Job: the lowest fixed piece of a hardness tester's head. It surrounds a sliding measuring sleeve and stops it from falling out.

Zero is the underside of the head's lid. The lid is 12 mm thick, with a 60 mm bore and four M5 threads on a 78 mm circle, at 45° and every 90° on. The sleeve is 32 mm across and moves 4 mm up from rest; an indenter stem inside guides it, so the nose must not. Its 54 mm flange has to come to rest 9 mm above zero, pushed down by a spring with less than 50 N.

During a test the work lies 52 mm below zero. Stay at least 10 mm off it and within 140 mm across. Hands, wet drums and grinding dust all reach this piece, and it has to come off to change the ball. We build ten a year.

The nose needs one accurate pilot, one stop face and a surface that lasts without paint, since paint would flake into the sleeve's gap. Stainless 304 bar, turned with pilot and bore in one chucking, gives all three.

The pilot is 59.94 mm across and rises 9 mm into the lid. Its end face is the sleeve's stop, a ring from 33 to 54 mm under the flange. The 33 mm bore leaves 0.5 mm round the sleeve for errors of centring, and dust can fall out.

A flange 95 mm across and 10 thick takes four M5 screws from below, through 5.5 mm holes; undoing them frees the sleeve and gives access to the ball. Below the flange the body shrinks to 60 mm and ends 35 mm under the lid, 17 mm clear of the work. A 6 mm chamfer on the lower edge gives a better view of the spot.

The model, in CadQuery:

```python
"""Nose. z = 0 is its lower end; the lid's underside, zero in the brief, lies at z = 35. Constants ending in _Z are heights above the floor."""

import cadquery as cq

LID_Z = 1297
NOSE_Z, NOSE_D, NOSE_FLANGE, NOSE_PCD = 1262, 60, (95, 10), 78
SLEEVE_Z = 1243
SLEEVE_D = 32
SLEEVE_L = 63
CLEAR = {3: 3.4, 4: 4.5, 5: 5.5, 6: 6.6, 8: 9, 10: 11, 12: 13.5, 16: 17.5, 20: 22}

top, face, bore = SLEEVE_Z + SLEEVE_L - NOSE_Z, LID_Z - NOSE_Z, SLEEVE_D + 1
edge = 0.5
bore_r, nose_r, flange_r = bore / 2, NOSE_D / 2, NOSE_FLANGE[0] / 2
spigot_r = (NOSE_D - 0.06) / 2
flange_z = face - NOSE_FLANGE[1]

nose = (
    cq.Workplane("XZ")
    .polyline([
        (bore_r, edge), (bore_r + edge, 0),
        (nose_r - 6, 0), (nose_r, 6),
        (nose_r, flange_z),
        (flange_r - 1, flange_z), (flange_r, flange_z + 1),
        (flange_r, face - edge), (flange_r - edge, face),
        (spigot_r, face),
        (spigot_r, top - edge), (spigot_r - edge, top),
        (bore_r + edge, top), (bore_r, top - edge),
    ])
    .close()
    .revolve(360, (0, 0, 0), (0, 1, 0))
)
nose = (
    nose.copyWorkplane(cq.Workplane("XY", origin=(0, 0, face)))
    .polarArray(NOSE_PCD / 2, 45, 360, 4)
    .hole(CLEAR[5], NOSE_FLANGE[1])
)

result = nose
```
